The part is the cross bar of a gimbal's yoke, behind the camera. Datum is the roll axis. A shaft flange meets the bar's back, with a pilot 9.96 mm in diameter and 8 mm long, and M3 threads 3.5 mm to each side and 9 mm above and below the axis. For balance, the bar must shift 4 mm sideways each way on this flange.

An arm is screwed to each end, at 93 mm on one side and 85 mm on the other, with two M3 screws 8 mm above and below the middle. The 85 mm side also carries the tilt motor. A rubber pad 8 mm in diameter stands 20.3 mm above the axis and must stop the bar at 33° of roll each way. Camera, cage and tilt drive weigh 2.3 kg and hang 102 mm ahead; allow 3 g. We build 200 a year.

The stop sets the height. At 33° the pad's edge is 20.3 x cos 33° - 4 = 13 mm from the bar's centre line, so the bar is 26 mm high. It is milled from 6061 plate, 8 mm thick, the length of the pilot.

For trimming, the pilot runs in a slot 10.05 mm wide, and the four screws run in two slots above and below it. The pilot keeps the bar's centre line on the roll axis while it is shifted but, being round, lets it turn. Only the screws hold it square: they stand 7 mm apart in slots 3.4 mm wide, and this 0.4 mm of play allows about 3° each way. So the bar must be held square while they are tightened. Each end face has two M3 threads, 8 mm deep.

A 14 mm wide slot takes weight out of the side that carries the tilt motor. It also weakens the bar there. The load twists each half with 2.3 x 9.81 x 3 x 0.102 / 2 = 3.5 N m. The 6 x 8 mm strips beside the slot lie 20 mm apart, take 175 N each and bend at about 70 MPa, a quarter of the yield strength.

CAD program (build123d, mm):

```python
"""Yoke bar."""

from build123d import *

PITCH = {2: 0.4, 2.5: 0.45, 3: 0.5, 4: 0.7}
CLEAR = {2: 2.4, 2.5: 2.9, 3: 3.4, 4: 4.5}
FLANGE_FACE = -5
PILOT_D = 10
ROLL_TRIM = 4
BAR_T = 8
BAR_H = 26
BAR_SCREWS = (-8, 8)
ROLL_FLANGE_SCREWS = [(x, y) for x in (-3.5, 3.5) for y in (-9, 9)]
CAGE_LEFT = -88
CAGE_RIGHT = 76
EAR_T = 4
DRIVE_Y = CAGE_RIGHT + EAR_T - FLANGE_FACE
IDLER_Y = CAGE_LEFT - EAR_T - 1
ADD = Mode.ADD
CUT = Mode.SUBTRACT
X = Vector(1, 0, 0)
Z = Vector(0, 0, 1)
STANDING = (Align.CENTER, Align.CENTER, Align.MIN)


def oblong(u0, u1, v0, v1, r=0):
    return [(u0, v0, r), (u1, v0, r), (u1, v1, r), (u0, v1, r)]


def outline(points, plane=Plane.XY):
    with BuildSketch(plane) as sketch:
        Polygon(*[p[:2] for p in points], align=None)
        for u, v, size in (p for p in points if len(p) > 2 and p[2]):
            corner = sketch.vertices().sort_by_distance((u, v, 0))[0]
            if size > 0:
                fillet(corner, size)
            else:
                chamfer(corner, -size)
    return sketch.sketch


def prism(points, start, end, plane=Plane.XY, mode=ADD):
    extrude(outline(points, plane.offset(start)), end - start, dir=plane.z_dir, mode=mode)


def slot(a, b, width, start, end, plane=Plane.XY, mode=CUT):
    with BuildSketch(plane.offset(start)) as sketch:
        SlotCenterPoint(((a[0] + b[0]) / 2, (a[1] + b[1]) / 2), b, width)
    extrude(sketch.sketch, end - start, dir=plane.z_dir, mode=mode)


def boss(d, length, places, along=Z, mode=ADD):
    with Locations(*[Plane(p, z_dir=along) for p in places]):
        Cylinder(d / 2, length, align=STANDING, mode=mode)


def drilled(d, depth, places, along=Z):
    boss(d, depth, places, along, CUT)


def tapped(m, depth, places, along=Z):
    """A blind thread, with its core hole two and a half pitches deeper."""
    drilled(m, depth, places, along)
    drilled(m - PITCH[m], depth + 2.5 * PITCH[m], places, along)


with BuildPart() as bar:
    prism(oblong(IDLER_Y, DRIVE_Y, -BAR_H / 2, BAR_H / 2), 0, BAR_T)
    slot((24, 0), (DRIVE_Y - 20, 0), 14, 0, BAR_T)
    slot((-ROLL_TRIM, 0), (ROLL_TRIM, 0), PILOT_D + 0.05, 0, BAR_T)
    for x, y in ROLL_FLANGE_SCREWS[2:]:
        slot((-x - ROLL_TRIM, y), (x + ROLL_TRIM, y), CLEAR[3], 0, BAR_T)
    tapped(3, 8, [(IDLER_Y, z, BAR_T / 2) for z in BAR_SCREWS], X)
    tapped(3, 8, [(DRIVE_Y, z, BAR_T / 2) for z in BAR_SCREWS], -X)

result = bar.part
```
